- Side plate of the frame in a benchtop 96-channel pipetting workstation. Two stand on a 25 mm steel base plate; 300 are needed a year.
- Pressing on tips pushes the deck's bed down and the lift's motor shelf up with 800 N, shared by both plates. The upright takes the tilting moment.
- Heights count from the top of the base plate, depths backward from the line of tip force.
- Bed: rests at height 21. A 4 mm pin, 5 mm proud below it, must touch the front end of each plate, at depth -51.5.
- Upright: 12 mm plate, rear face at depth 118, heights 33 to 443.
- Motor shelf (heights 145 to 160) and crown plate (426 to 438) span 178 mm between the cheeks, at depths 130 to 204.
- An electrics plate closes the rear, at depth 211 at most.
- A cable clip, 4 mm thick, sits on the top edge of each plate, held by an M3 screw at depth 150.
- Two M8 x 1 sensors look inward from the right, at depth 140, heights 168 and 417.
- Indoors, 15 to 35 °C.

The bed pushes down in front while the motor shelf pulls up behind, so the plate is an L: a toe under the bed and a leg behind the upright. It is milled from 12 mm 6061-T6, which leaves 3.5 mm beside each M5 thread in its edges.

The leg is 87 mm deep. Each carries 400 N at 161.5 mm: 400 × 161.5 / (12 × 87² / 6) + 400 / (12 × 87) = 4.7 MPa, and a few times that at the edges of the screw holes. Strength is ample; the depth is there for stiffness.

The toe is only 21 mm high, but it is screwed down to the steel plate, which bends with it. Bed screws and floor screws are staggered, because two 14 mm deep holes in line would meet. The inner corner has a 9 mm radius, which spreads the stress and stays below the upright's foot.

Edge threads lie at mid-thickness and the other holes go through, so one piece serves left and right.

The model, in OpenSCAD:

```openscad
// Cheek. Its toe carries the bed and its leg the upright, which closes the force of tip loading.

$fn = 96;
eps = 0.01;

BOTTOM_Z = 15;
SHEET = 2;
CLIP_T = 4;
PLATE = 12;
FLOOR_T = 25;  // the base plate is the lower jaw of the frame, and outweighs a hand on the end of the deck
FLOOR_Z = BOTTOM_Z + SHEET;
CHEEK_Z = FLOOR_Z + FLOOR_T;
CHEEK_BACK_Y = 205;
BED_Z = 63;
FRAME_TOP_Z = 485;
UPRIGHT_Y = 106;
UPRIGHT_BACK_Y = UPRIGHT_Y + PLATE;
SHELF_T = 15;
NEST_DEPTH = 3;
DECK_TOP_Z = 133;
DECK_RAIL_Y = 38;
DECK_BLOCK_W = 27;
LIFT_GUIDE_OVER = 16;
TOE_Y = -DECK_RAIL_Y - DECK_BLOCK_W / 2;
TRAY_Z = DECK_TOP_Z - NEST_DEPTH;
TRAY_H = 13;
RACK_Z = TRAY_Z + TRAY_H;
RACK_H = 9;
TIP_SEAT = 7;
COLLAR_H = 10;
CONE_Z = 320;
STRIPPER_T = 5.5;
STRIPPER_Z = CONE_Z + TIP_SEAT + 0.5;
BLOCK_Z = STRIPPER_Z + STRIPPER_T;
BLOCK_H = 40;
ARM_Z = BLOCK_Z + BLOCK_H;
TIPS_ON = CONE_Z + TIP_SEAT - (RACK_Z + RACK_H + COLLAR_H);  // the stroke that seats the tips
LIFT = TIPS_ON + 3;
SADDLE_Y = UPRIGHT_BACK_Y + LIFT_GUIDE_OVER;
SADDLE_H = 92;
BUFFER = 3;
SHELF_Z = ARM_Z - LIFT - BUFFER - SHELF_T;
CROWN_Z = ARM_Z + SADDLE_H + BUFFER;
SENSOR_D = 8;
LIFT_SENSORS = [for (z = [ARM_Z + SADDLE_H - 6, ARM_Z - TIPS_ON + 2]) [SADDLE_Y + PLATE / 2, z]];
CHASSIS_Z = 295;
CHASSIS_H = 360;

// The cheek lies flat: its x runs to the back of the frame from the line of tip force,
// and its y runs up from the bench, which is 42 below the top of the base plate.
UP = [-90, 0, 0];
DOWN = [90, 0, 0];
FRONT = [0, -90, 0];
BACK = [0, 90, 0];

THREAD_PITCH = [[3, 0.5], [4, 0.7], [5, 0.8], [6, 1]];
CLEARANCE = 5.5;  // for M5

SHELF_SCREWS = [for (y = [142, 192]) [y, SHELF_Z + SHELF_T / 2]];
CROWN_SCREWS = [for (y = [142, 192]) [y, CROWN_Z + PLATE / 2]];

// Round holes through the plate.
module through_holes(points, d) {
    for (p = points)
        translate([p[0], p[1], -eps])
            cylinder(d = d, h = PLATE + 2 * eps);
}

// Blind tapped holes in the edge of the plate, for screws whose heads seat at these points and face this way.
module blind_holes(d, length, grip, way, points) {
    pitch = lookup(d, THREAD_PITCH);
    for (p = points)
        translate([p[0], p[1], PLATE / 2])
            rotate(way) {
                translate([0, 0, -length - 2 * pitch])
                    cylinder(d = d, h = length + 2 * pitch - grip + eps);
                translate([0, 0, -length - 5 * pitch])
                    cylinder(d = d - pitch, h = length + 5 * pitch - grip + eps);
            }
}

module outline() {
    // rounds the inner corner between toe and leg
    offset(r = -9) offset(delta = 9)
        polygon([
            [TOE_Y, CHEEK_Z],
            [CHEEK_BACK_Y, CHEEK_Z],
            [CHEEK_BACK_Y, FRAME_TOP_Z],
            [UPRIGHT_BACK_Y, FRAME_TOP_Z],
            [UPRIGHT_BACK_Y, BED_Z],
            [TOE_Y, BED_Z]
        ]);
}

difference() {
    linear_extrude(PLATE) outline();

    through_holes(LIFT_SENSORS, SENSOR_D);
    through_holes(SHELF_SCREWS, CLEARANCE);
    through_holes(CROWN_SCREWS, CLEARANCE);

    // floor screws
    blind_holes(5, 35, FLOOR_T, DOWN, [for (y = [-35, 35, 130, 190]) [y, FLOOR_Z]]);
    // upright screws
    blind_holes(5, 16, 6, FRONT, [for (z = [100, 220, 340, 460]) [UPRIGHT_BACK_Y - 6, z]]);
    // bed screws
    blind_holes(5, 16, 6, UP, [for (y = [-22, 58]) [y, BED_Z + 6]]);
    // chassis screws
    blind_holes(4, 8, SHEET, BACK,
        [for (j = [-1, 1]) [CHEEK_BACK_Y + SHEET, CHASSIS_Z + j * (CHASSIS_H - 30) / 2]]);
    // frame clip screw
    blind_holes(3, 10, CLIP_T, UP, [[150, FRAME_TOP_Z + CLIP_T]]);
}
```
